It closes the outboard end of a geared vehicle wheel, turns with it at 122 rpm and keeps the grease in. Heights are from its mounting face, positive outward.
- It seats on a ring gear's flange, 120 mm across, with six M4 screws on a 111 mm circle, the first at 30°. They pass through both flanges into the steel gear case, and their clamp also holds the ring gear there against 22 N m at peak. Their heads are 7.6 mm across.
- The ring gear's spigot, 92.97 mm across, stands 8.8 mm into it. A 93 × 1.5 mm O-ring lies around the spigot's root.
- Gears turn inside; their pin ends reach 12 mm height within a 60 mm circle.
- A 12 × 18 × 1 mm bronze washer on the axis stops the sun gear; its inner face belongs at 12.4 mm.
- Grease must go in, and air out, without removing the cover. The way in leads through a 38 mm opening in the gears.
- Low mass; indoor use; 400 a year.

From within, only the sun gear's light thrust pushes on the cover, but its flange also carries the clamp that holds the ring gear. At a friction of 0.1 that takes 22 / (0.1 × 0.0555) = 4.0 kN, or 0.7 kN a screw. Tightened to 3 kN, a screw presses the flange with about 100 N/mm² under its head, well below the 240 N/mm² at which 6061-T6 yields, so the cover can be aluminium. It is turned from a sawn disc of 6061 and anodised.

A 93 mm bore, 9 mm deep, centres it on the ring gear's spigot. At its mouth a groove 1.2 mm deep squeezes the 1.5 mm O-ring inside the screw circle, so grease cannot reach the screw holes. The dome follows the gears: its ceiling at 12.7 mm leaves 0.7 mm over the pin ends, and outside the crown it is only 1.5 mm thick.

In the middle the metal rises to a crown 8 mm thick. That gives full length to two M8 × 1 taper plugs on a 29 mm circle, one port for grease and one for air. Both ports lie within the 38 mm opening. Between them an 18.2 mm pocket, 0.7 mm deep, centres the bronze washer.

The part in build123d (millimetres):

```python
"""Hub cover."""

import math
from build123d import *

BREAK = 0.5  # edge break and lead-in
CLEAR = {3: 3.4, 4: 4.5, 5: 5.5, 6: 6.6}  # ISO 273 clearance holes
TOOTH_BREAK = 0.3
THRUST_POCKET_D = 18.2
RING_FLANGE_D = 120
RING_D = 93
COVER_PCD = 111
COVER_SCREWS = 6
COVER_M = 4
COVER_T, DOME_D, DOME_WALL_H, DOME_TOP_D, DOME_H, CROWN_D = 3, 99, 9.5, 82, 14.2, 44
COVER_BORE_H, COVER_ROOM_D, COVER_ROOM_H, THRUST_SUNK = 9, 81, 12.7, 0.7
GREASE_M = 8
GREASE_PLUG_L = 8
GREASE_PCD = 29
CROWN_H = COVER_ROOM_H + GREASE_PLUG_L
O_RING_ROOM_W = 2.1
O_RING_ROOM_H = 1.2
COVER_O_ROOM_D = RING_D + 2 * O_RING_ROOM_W


def around(radius, angles):
    return [(radius * math.cos(math.radians(a)), radius * math.sin(math.radians(a))) for a in angles]


def circle_of(pcd, count, start=0):
    return around(pcd / 2, [start + 360 * k / count for k in range(count)])


COVER_HOLES = circle_of(COVER_PCD, COVER_SCREWS, 30)
GREASE_PORTS = circle_of(GREASE_PCD, 2, 90)
UP = (Align.CENTER, Align.CENTER, Align.MIN)


def bevelled(section):
    """The corners (diameter, z) of a half section, with its chamfers laid out."""
    corners = []
    for k, (d, z, *size) in enumerate(section):
        if not size:
            corners.append((d, z))
            continue
        for other in (section[k - 1], section[(k + 1) % len(section)]):
            share = size[0] / math.hypot((other[0] - d) / 2, other[1] - z)
            corners.append((d + (other[0] - d) * share, z + (other[1] - z) * share))
    return corners


def half_section(section):
    with BuildSketch(Plane.XZ) as sketch:
        with BuildLine():
            Polyline(*[(d / 2, z) for d, z in bevelled(section)], close=True)
        make_face()
    return sketch.sketch


COVER_SECTION = [
    (COVER_O_ROOM_D, 0), (RING_FLANGE_D, 0), (RING_FLANGE_D, COVER_T, BREAK), (DOME_D, COVER_T), (DOME_D, DOME_WALL_H), (DOME_TOP_D, DOME_H),
    (CROWN_D + 2 * (CROWN_H - DOME_H), DOME_H), (CROWN_D, CROWN_H), (0, CROWN_H), (0, COVER_ROOM_H + THRUST_SUNK), (THRUST_POCKET_D, COVER_ROOM_H + THRUST_SUNK),
    (THRUST_POCKET_D, COVER_ROOM_H), (COVER_ROOM_D, COVER_ROOM_H), (RING_D, COVER_BORE_H), (RING_D, O_RING_ROOM_H, TOOTH_BREAK), (COVER_O_ROOM_D, O_RING_ROOM_H)]

with BuildPart() as cover:
    revolve(half_section(COVER_SECTION), axis=Axis.Z)
    with Locations(*COVER_HOLES):
        Cylinder(CLEAR[COVER_M] / 2, COVER_T, align=UP, mode=Mode.SUBTRACT)
    with Locations(*GREASE_PORTS):
        Cylinder(GREASE_M / 2, CROWN_H, align=UP, mode=Mode.SUBTRACT)

result = cover.part
```
